The robot's paint can sits sunk in the deck. Design what it stands in: it must guide the can, and keep rain and spilled paint off the battery and electronics below.

Datum: the deck's underside, on the centreline, at the rear edge of the deck opening. The opening is 240 mm wide. Ahead, the nose cover's lip faces the part at 186.4 mm. The can is 233 mm wide and 172 mm long, with 18 mm rounded edges, and its base must be at least 105 mm down. Battery straps begin 115 mm down. Frame rails stand 133.5 mm out on each side; two angles on them, with feet 71.5 mm down, will carry the part by its side walls.

Foam strips, 3 mm thick and squeezed to 2 mm, seal it to deck and lip. A drain tube of 8 mm goes 36 mm right and 10 mm ahead. At a kerb the can presses with 270 N. Yearly need: 300.

A tray in one piece keeps liquid in; the question is how to make 300 a year. A drawn or moulded tray needs its own tool, so I fold it from one blank of 1.5 mm 5052 and weld the four corners tight.

Inside it measures 240 by 182.9 mm. That leaves the can 3.5 mm at each side and about 5 mm at front and back, enough to drop in without rattling far. The can's base stands 112 mm below the deck's underside, and the tray ends 1.5 mm above the straps.

On three sides an 11 mm flange turns outward under the deck and carries the foam, so water running off the opening's edge falls inside. The front wall has no flange; it stands straight and seals against the lip. The 8.2 mm drain hole lies under the can's rounded edge, so the can does not cover it. The tray is powder coated after welding.

CAD program (build123d, mm):

```python
"""Well. The origin lies on the ground under the robot's drive axle, 313.5 mm below the brief's datum and 82 mm behind it; +x is left, -y is ahead and +z is up."""

import math
from build123d import *

SKIN, SEAM, WELDED_SEAM = 1.5, 0.4, 0.15  # each edge stands back from its seam by so much
SHOULDER = -268
DECK = 315
WELL_HALF, WELL_REAR, WELL_Z = 120, -82, 200
WELL_FLANGE = 11
FOAM_GAP = 2
WELL_TOP, WELL_FRONT = DECK - SKIN - FOAM_GAP, SHOULDER - SEAM + FOAM_GAP + SKIN
DRAIN = (-36, -92)
DRAIN_D = 8
X, Y, Z = Vector(1, 0, 0), Vector(0, 1, 0), Vector(0, 0, 1)


def outline(points, plane=Plane.XZ):
    """A sketch through points. A third number rounds that corner, or chamfers it if it is negative."""
    with BuildSketch(plane) as sketch:
        with BuildLine():
            Polyline([p[:2] for p in points], close=True)
        make_face()
        for u, v, size in (p for p in points if len(p) > 2):
            corner = sketch.vertices().sort_by_distance((u, v, 0))[0]
            fillet(corner, size) if size > 0 else chamfer(corner, -size)
    return sketch.sketch


def face(point, normal):
    return Plane(origin=point, z_dir=normal)


def bend(plane):
    return plane, "bend"


def butt(plane):  # a corner of one piece, TIG welded and ground flush; the weld is not drawn
    return plane, "butt"


def cut(axis, value):
    return face(axis * value, axis), "cut"


def meet(lines):
    return [((c * e - b * f) / (a * e - b * d), (a * f - c * d) / (a * e - b * d)) for (a, b, c), (d, e, f) in zip(lines[-1:] + lines[:-1], lines)]


def folded(t, facets, corner=0):
    """Sheet t thick behind the facets, bent on an inner radius of t, with square-cut edges."""
    hinges = []
    with BuildPart() as sheet:
        for plane, edges in facets:
            lines = [(q.z_dir.dot(plane.x_dir), q.z_dir.dot(plane.y_dir), q.z_dir.dot(q.origin - plane.origin)) for q, _ in edges]
            sharp = meet(lines)
            runs = list(zip(sharp, sharp[1:] + sharp[:1]))
            hand = math.copysign(1, sum(a[0] * b[1] - b[0] * a[1] for a, b in runs))
            trimmed, convex = [], []
            for (a, b), (q, kind), line in zip(runs, edges, lines):
                inward = Vector(a[1] - b[1], b[0] - a[0]).normalized() * hand
                convex.append(inward.dot(Vector(line[:2])) < 0)
                lean = math.tan(math.radians(plane.z_dir.get_angle(q.z_dir)) / 2)
                back = {"bend": t * (1 + convex[-1]) * lean, "seam": t * convex[-1] * lean + SEAM, "butt": t * convex[-1] * lean + WELDED_SEAM, "cut": 0}[kind]
                trimmed.append((inward.X, inward.Y, inward.dot(Vector(a)) + back))
            points = meet(trimmed)
            free = [corner and edges[k][1] == edges[k - 1][1] == "cut" for k in range(len(edges))]
            extrude(outline([(*p, corner) if f else p for p, f in zip(points, free)], plane), t, dir=-plane.z_dir)
            ends = [plane.from_local_coords(p) for p in points]
            for k, (q, kind) in enumerate(edges):
                if kind == "bend":  # where two bends meet, each stops short by half the thickness: the corner's relief
                    after = (k + 1) % len(edges)
                    relief = (ends[after] - ends[k]).normalized() * t / 2
                    hinges.append((plane, q, ends[k] + relief * (edges[k - 1][1] == "bend"), ends[after] - relief * (edges[after][1] == "bend"), convex[k]))
        for k, (plane, other, a, b, outward) in enumerate(hinges):
            for _, _, c, d, _ in (h for h in hinges[k + 1:] if h[0] is other and h[1] is plane):
                along, n = plane.z_dir.cross(other.z_dir).normalized(), plane.z_dir
                spans = [sorted((p - a).dot(along) for p in pair) for pair in ((a, b), (c, d))]
                start, end = max(s[0] for s in spans), min(s[1] for s in spans)
                strip = outline([(start, 0), (end, 0), (end, -t), (start, -t)], Plane(origin=a, x_dir=along, z_dir=along.cross(n)))
                revolve(strip, Axis(a + n * (-2 * t if outward else t), along), n.get_angle(other.z_dir))
    return sheet.part


def pierce(places, d, depth=4):
    """Holes of one size through the sheet under each place."""
    with Locations(*places):
        Cylinder(d / 2, 2 * depth, mode=Mode.SUBTRACT)


under, rim = face(Z * WELL_Z, -Z), face(Z * (WELL_TOP - SKIN), -Z)
walls = [face(X * (WELL_HALF + SKIN), X), face(Y * (WELL_REAR + SKIN), Y), face(X * (-WELL_HALF - SKIN), -X), face(Y * (WELL_FRONT - SKIN), -Y)]
flanges = [Plane(rim.origin, z_dir=rim.z_dir) for _ in walls[:3]]
mitre = lambda s, side: (face((s * (WELL_HALF + side * WELDED_SEAM), WELL_REAR - side * WELDED_SEAM, 0), (s, -1, 0)), "cut")
ends = [(cut(Y, WELL_FRONT), mitre(1, 1)), (mitre(1, -1), mitre(-1, -1)), (mitre(-1, 1), cut(Y, WELL_FRONT))]
tops = [*map(bend, flanges), cut(Z, WELL_TOP)]
with BuildPart() as well:
    add(folded(SKIN, [(under, [bend(w) for w in walls])] +
               [(w, [bend(under), butt(walls[k - 1]), tops[k], butt(walls[k - 3])]) for k, w in enumerate(walls)] +
               [(flange, [bend(w), first, (w.offset(WELL_FLANGE - SKIN), "cut"), last]) for flange, w, (first, last) in zip(flanges, walls, ends)]))
    pierce([Pos(*DRAIN, WELL_Z)], DRAIN_D + 0.2)

result = well.part
```
